A servo opens the metering gate of a granule spreader through a pair of gears. The small gear on the servo is wanted.
- The gate is an acetal wheel: 78 teeth, module 1.5, 20 degrees, 5 mm thick. Its underside is the datum.
- The servo's axis stands 78 mm from the wheel's.
- The gate turns 60 degrees, and the servo's full 180 should be used for it.
- The servo's output is a 25-tooth spline of 6 mm diameter. It runs from a shoulder at 0.2 mm up to 4.5 mm, with an M3 thread in its end.
- Its torque is 2 N m.
- Damp and dusty, with no lubrication.
- It must come off for a new servo.
- 120 a year.

180 degrees on 60 asks for a ratio of 3, so the gear has 78 / 3 = 26 teeth. At module 1.5 the centre distance comes out at 78 mm, as given.

2 N m at 19.5 mm radius puts 103 N on the teeth, about 44 MPa at their roots. The small spline sees more force, some 700 N. 6061-T6 carries both easily, and anodised it runs dry against the acetal wheel without rusting.

The blank is turned and parted from bar, the spline is broached, and the teeth are hobbed. They are cut 0.15 mm thin, to leave backlash.

The gear is 4.5 mm thick, so it lies from 0.2 to 4.7 mm, inside the wheel's face. It is also 0.2 mm longer than the spline. A screw and washer in the shaft's end therefore clamp the gear on its shoulder, not the shaft.

The part in CadQuery (millimetres):

```python
"""Gate pinion. z = 0 is its own underside, which lies 0.2 mm above the wheel's."""

import math
import cadquery as cq


def polar(radius, degrees):
    return radius * math.cos(math.radians(degrees)), radius * math.sin(math.radians(degrees))


MODULE = 1.5
PINION_TEETH = 26
BACKLASH = 0.15
PINION_T = 4.5
SPLINE = [polar(3 if k % 2 else 2.7, 7.2 * k) for k in range(50)]  # 25-tooth servo spline


def gear(teeth):
    """An involute spur gear, 20 degrees, with a tooth on +x."""
    pitch_r = MODULE * teeth / 2
    base_r, root_r, tip_r = pitch_r * math.cos(math.radians(20)), pitch_r - 1.25 * MODULE, pitch_r + MODULE

    def involute(r):
        angle = math.acos(min(base_r / r, 1))
        return math.degrees(math.tan(angle) - angle)

    half = 90 / teeth - math.degrees(BACKLASH / 2 / pitch_r) + involute(pitch_r)
    flank = [(r, half - involute(r)) for r in (root_r, pitch_r, tip_r)]
    drawn = cq.Workplane("XY").moveTo(*polar(root_r, -flank[0][1]))
    for k in range(teeth):
        at = 360 * k / teeth
        rising, falling = ([polar(r, at + s * a) for r, a in flank] for s in (-1, 1))
        drawn = (
            drawn.threePointArc(rising[1], rising[2])
            .lineTo(*falling[2])
            .threePointArc(falling[1], falling[0])
        )
        if k < teeth - 1:
            drawn = drawn.lineTo(*polar(root_r, at + 360 / teeth - flank[0][1]))
    return drawn.close()


spline = cq.Workplane("XY").polyline(SPLINE).close().extrude(PINION_T)
pinion = gear(PINION_TEETH).extrude(PINION_T).cut(spline)

result = pinion
```
